- Drives the front axle of a pipe crawler at 0.27 rpm and holds the machine on the pipe when the drive stops.
- Datum: the worm's axis, 48 mm from the axle's axis and square to it.
- Worm: hardened steel, one start, right-hand, module 2.5, pitch diameter 30.8 mm, lead angle 4.66 degrees. Ratio 26:1.
- Axle: 25 mm, with an 8 mm key, 40 mm long, from 13 mm outboard to 27 mm inboard of the datum.
- Axle shoulder: 29 mm inboard. Bearing face: 15.5 mm outboard; only its inner ring, 32 mm across, may be touched.
- Torque: about 55 N m in a usual cut, 220 N m in a jam.
- Oil bath; 200 a year.

Key pressure sets the length. In a jam the key pushes with 220 / 0.0125 = 17.6 kN. Over 32 mm of straight flank, 3 mm high, that is 183 MPa, which is high for bronze but rare; a usual cut gives a quarter of it. The hub therefore runs the whole 44.5 mm from the axle's shoulder to the bearing, and a shorter key would overload it.

The hub is 44 mm across, leaving 6.2 mm over the keyway. Its last 2.5 mm step down to 32 mm, so that it touches only the bearing's inner ring. The keyway cuts through that step, as its corners reach 16.3 mm from the axis and the step only 16 mm. Between them it leaves a sliver 5 mm wide and at most 0.2 mm thick, held at one end only: file it off after broaching, or it breaks off into the oil. The key ends before the step, so it loses no support.

The rim has 26 throated teeth on a 20 mm face and is 72 mm across. Phosphor bronze runs well on the hard worm at this low speed. Blank and hub are turned in one piece, the teeth hobbed and the keyway broached. The hob matches the worm and is fed in radially to the 48 mm centre distance, as the flanks must wrap the worm.

The part in FreeCAD (millimetres):

```python
"""Crawl wheel. z is the axle's axis; the worm's axis passes at z = -52, and outboard is toward -z."""

import math
import FreeCAD as App
import Part
from FreeCAD import Vector

EDGE = 0.5  # chamfer on turned edges
KEYS = {5: (5, 3, 2.3), 6: (6, 3.5, 2.8), 8: (7, 4, 3.3)}  # DIN 6885 width: height, depth in the shaft, depth in the hub
PRESSURE_ANGLE = 20
PARTING = -52
BOSS_FACE = 86.5
WORM_Y, WORM_W = PARTING, 48
CAP_SPIGOT = 6.5
SHIM_T = 0.5
BEARING_OUT = BOSS_FACE - CAP_SPIGOT - SHIM_T
B6005 = (25, 47, 12, 32)
CRAWL_M = 2.5
CRAWL_TEETH = 26
WORM_BACKLASH = 0.2
CRAWL_LEAD = 4.66
CRAWL_FACE = 20
CRAWL_HUB_D = 44
CRAWL_HUB_END = -23
AXLE_D = 25
CRAWL_KEY = (8, 40, -45)
ORIGIN, AXIS = Vector(0, 0, 0), Vector(0, 0, 1)


def polar(r, angle, z=0):
    return Vector(r * math.cos(math.radians(angle)), r * math.sin(math.radians(angle)), z)


def worm_sizes(module, teeth, lead, centres):
    """Pitch diameter and axial pitch of the worm that meshes with that wheel."""
    axial = module / math.cos(math.radians(lead))
    return 2 * centres - axial * teeth, math.pi * axial


CRAWL_WORM_D, CRAWL_WORM_PITCH = worm_sizes(CRAWL_M, CRAWL_TEETH, CRAWL_LEAD, WORM_W)
SIDES = (-1, 1)


def stepped(start, *steps, bore=False, ends=(EDGE, EDGE)):
    """(radius, z) points of a turned contour. A step is (diameter, z at its end), with a third size for the chamfer of its free edge at the next step."""
    way, points, z = -1 if bore else 1, [], start
    for k, (d, to, *_) in enumerate(steps):
        r, sides = d / 2, []
        for other, end in ((k - 1, ends[0]), (k + 1, ends[1])):
            if 0 <= other < len(steps):
                rise = way * (d - steps[other][0]) / 2
                sides.append(max(0, min((*steps[min(k, other)][2:], EDGE)[0], rise)))
            else:
                sides.append(end)
        points += [(r - way * sides[0], z), (r, z + sides[0]), (r, to - sides[1]), (r - way * sides[1], to)]
        z = to
    return [p for k, p in enumerate(points) if not k or math.dist(p, points[k - 1]) > 1e-6]


def section(outside, inside=None):
    """The half section of a turned piece, between its two contours."""
    inside = inside or [(0, outside[0][1]), (0, outside[-1][1])]
    points = [*outside, *reversed(inside)]
    corners = [Vector(p[0], 0, p[1]) for k, p in enumerate(points) if math.dist(p, points[k - 1]) > 1e-6]
    return Part.Face(Part.makePolygon(corners + corners[:1]))


def keyway_to(d, width, depth=None):
    return d / 2 + (depth or KEYS[width][2])


def keyway(d, width, depth=None):
    """The broached keyway of a hub along z, on its +x side."""
    return Part.makeBox(keyway_to(d, width, depth), width, 600, Vector(0, -width / 2, -300))


def involute(angle):
    return math.tan(angle) - angle


def base_r(module, teeth, pressure, helix=0):
    lean = math.cos(math.radians(helix))
    return module * teeth / 2 / lean * math.cos(math.atan(math.tan(math.radians(pressure)) / lean))


def half_tooth(r, module, teeth, shift, backlash, pressure, helix=0):
    """Half the angle of an involute tooth at that radius; under the base circle its flank is radial."""
    pitch_r, base = module * teeth / 2 / math.cos(math.radians(helix)), base_r(module, teeth, pressure, helix)
    at_pitch = (math.pi / 2 + 2 * shift * math.tan(math.radians(pressure))) / teeth - backlash / 2 / pitch_r
    return math.degrees(at_pitch + involute(math.acos(base / pitch_r)) - involute(math.acos(min(1, base / r))))


def gear_tip_d(module, teeth, shift=0, helix=0):
    return module * (teeth / math.cos(math.radians(helix)) + 2 + 2 * shift)


def throat(wheel_):
    """A worm wheel's turned rim, as (radius, z): its edge, where the throat begins, the throat's floor and its centre. The wheel is (module, teeth, lead, worm, face, middle)."""
    module, teeth, lead, worm_d, face, middle = wheel_
    floor, hollow, rise = gear_tip_d(module, teeth, 0, lead) / 2, worm_d / 2 - module, 0.4 * module
    return (floor + rise, middle + face / 2), (floor + rise, middle + math.sqrt(hollow**2 - (hollow - rise) ** 2)), (floor, middle), (floor + hollow, middle)


def worm_gap(wheel_, along, points=7):
    """A worm wheel's gap, that far from its middle, where the worm's curve lifts it as a profile shift does: the angle of its centre line, and its flank as (radius, half angle) from the root up."""
    module, teeth, lead, worm_d, _, _ = wheel_
    edge, _, floor, _ = throat(wheel_)
    reach = worm_d / 2 + 1.25 * module
    rise = reach - math.sqrt(reach**2 - along**2)
    root = floor[0] - 2.25 * module + rise
    radii = [root + (edge[0] + 0.15 - root) * k / (points - 1) for k in range(points)]
    twist = math.degrees(2 * along * math.sin(math.radians(lead)) / module / teeth)
    return twist, [(r, 180 / teeth - half_tooth(r, module, teeth, rise / module, WORM_BACKLASH, PRESSURE_ANGLE, lead)) for r in radii]


def worm_wheel(wheel_):
    """The throated rim of a worm wheel, with a tooth on +x."""
    _, teeth, _, _, face, middle = wheel_
    edge, lip, floor, _ = throat(wheel_)
    wires = []
    for along in ((face / 2 + 0.2) * k / 3 for k in range(-3, 4)):
        twist, flank = worm_gap(wheel_, along)
        z = middle + along
        left, right = ([polar(r, twist + side * half, z) for r, half in flank] for side in SIDES)
        left_flank, right_flank = Part.BSplineCurve(), Part.BSplineCurve()
        left_flank.interpolate(left)
        right_flank.interpolate(right)
        root = Part.Arc(left[0], polar(flank[0][0], twist, z), right[0])
        tip = Part.Arc(left[-1], polar(flank[-1][0], twist, z), right[-1])
        wires.append(Part.Wire([c.toShape() for c in (root, right_flank, tip, left_flank)]))
    gap = Part.makeLoft(wires, True, False, False, 8)

    other_edge, other_lip = ((r, 2 * middle - z) for r, z in (edge, lip))
    outline = [Vector(r, 0, z) for r, z in (lip, edge, (0, edge[1]), (0, other_edge[1]), other_edge, other_lip)]
    hollow = Part.Arc(outline[-1], Vector(floor[0], 0, floor[1]), outline[0]).toShape()
    profile = Part.Face(Part.Wire(Part.makePolygon(outline).Edges + [hollow]))
    # the seam of the turned faces lies in a gap, so that every tooth keeps whole faces
    rim = profile.revolve(ORIGIN, AXIS, 360).rotated(ORIGIN, AXIS, 180 / teeth)
    return rim.cut([gap.rotated(ORIGIN, AXIS, (k + 0.5) * 360 / teeth) for k in range(teeth)])


CRAWL_WHEEL = (CRAWL_M, CRAWL_TEETH, CRAWL_LEAD, CRAWL_WORM_D, CRAWL_FACE, WORM_Y)
AXLE_BEARING = BEARING_OUT - B6005[2]
CRAWL_WHEEL_HUB = stepped(-AXLE_BEARING, (B6005[3], 2.5 - AXLE_BEARING), (CRAWL_HUB_D, CRAWL_HUB_END))
CRAWL_WHEEL_BORE = stepped(-AXLE_BEARING, (AXLE_D, CRAWL_HUB_END), bore=True)

# turned by 12 degrees, the hub's seam falls where the keyway's corner breaks through the collar
hub = section(CRAWL_WHEEL_HUB).revolve(ORIGIN, AXIS, 360).rotated(ORIGIN, AXIS, 12)
bore = section(CRAWL_WHEEL_BORE).revolve(ORIGIN, AXIS, 360)

wheel = worm_wheel(CRAWL_WHEEL).fuse(hub).removeSplitter()
wheel = wheel.cut(bore)
wheel = wheel.cut(keyway(AXLE_D, CRAWL_KEY[0]))

result = wheel
Part.show(result)
```
